Corrugated board slides through a machine over four cross supports that bridge the gaps between its rollers. All four are to be the same part.

Datum: the support's middle, at the height of the ledges it rests on.
- Ledges 30 wide, their inner edges at 1,445 left and right, against side plates at 1,475. M5 threads at 1,460, 30 front and rear.
- The board's underside runs 4 mm above the ledges, its edges at most 1,340 left and right.
- In the tightest positions, rollers of 99.6 diameter lie in front and behind, their surfaces 100.4 apart and their axes 45.8 below the ledges.
- In one position, photocells look straight down through the support at 880 left and right, 10 to the rear.
- In another, clamps press down with 340 N at 1,010 left and right, 25.5 to the front.
- Paper dust; 240 a year.

The span is 2.9 m and a flat sheet would hang like a ribbon, so I bend a channel from 3 mm galvanised sheet: 90 wide, with legs 60 deep pointing down. It clears the rollers by 5 mm on each side. Both clamps together bend it by about 3 mm. They press in front of its middle, so they also twist it by about 1.5°: its front edge sinks 1 mm more, and its legs swing about 2 mm towards the rear roller, which leaves 3. Limp board tolerates that.

The legs stop 5 mm short of the ledges. Only a flat tongue, 72 wide, runs on over each ledge, and two M5 screws hold it there. Their button heads rise almost 2 mm above the board line, but well outside the board's edges. With 410 N at the end and at most 20 mm to the screws, the tongue sees 76 MPa. The twist adds 40 MPa of shear, which makes about 103 MPa together; mild steel bears that.

The top face lies 1 mm under the board line, so rollers carry the board and the plate only catches it. Two 30 mm holes let the photocells see through. Every plate has them, so there is one part to cut and stock. The zinc coating needs no paint that the board could wear off.

The part in CadQuery (millimetres):

```python
"""Bed plate."""

import cadquery as cq

CLEAR = {3: 3.4, 4: 4.5, 5: 5.5, 6: 6.6, 8: 9, 10: 11, 12: 13.5}
POST_IN = 1472
RELIEF = 3
PLATE_X = 1475
LEDGE = (30, 20)
LEDGE_SCREW_Y = (250, 605, 770, 970)
LEDGE_X = PLATE_X - LEDGE[0] / 2
BED_Y, BED_W, BED_T, BED_LEG, BED_SCREW = LEDGE_SCREW_Y, 90, 3, 60, 30
EDGE_CELL, CELL_HOLE = (880, 780), 30  # with no board there, it looks through a hole in the bed
SIDES = (-1, 1)

BED_CHANNEL_HALF = PLATE_X - LEDGE[0] - 5

half, flat = BED_W / 2, BED_W / 2 - 2 * BED_T - RELIEF


def rounded_bar(width, height, radius):
    """Bar along X standing on the feet of the channel, its two top edges rounded."""
    return (
        cq.Workplane("XY", origin=(0, 0, BED_T - BED_LEG))
        .box(2 * BED_CHANNEL_HALF, width, height, centered=(True, True, False))
        .edges("|X and >Z")
        .fillet(radius)
    )


channel = rounded_bar(2 * half, BED_LEG, 2 * BED_T).cut(
    rounded_bar(2 * (half - BED_T), BED_LEG - BED_T, BED_T)
)
top = cq.Workplane("XY").box(2 * POST_IN, 2 * flat, BED_T, centered=(True, True, False))

result = (
    channel.union(top)
    .copyWorkplane(cq.Workplane("XY", origin=(0, 0, BED_T)))
    .rarray(2 * LEDGE_X, 2 * BED_SCREW, 2, 2)
    .hole(CLEAR[5])
    .copyWorkplane(cq.Workplane("XY", origin=(0, 0, BED_T)))
    .pushPoints([(s * EDGE_CELL[0], EDGE_CELL[1] - BED_Y[2]) for s in SIDES])
    .hole(CELL_HOLE)
)
```
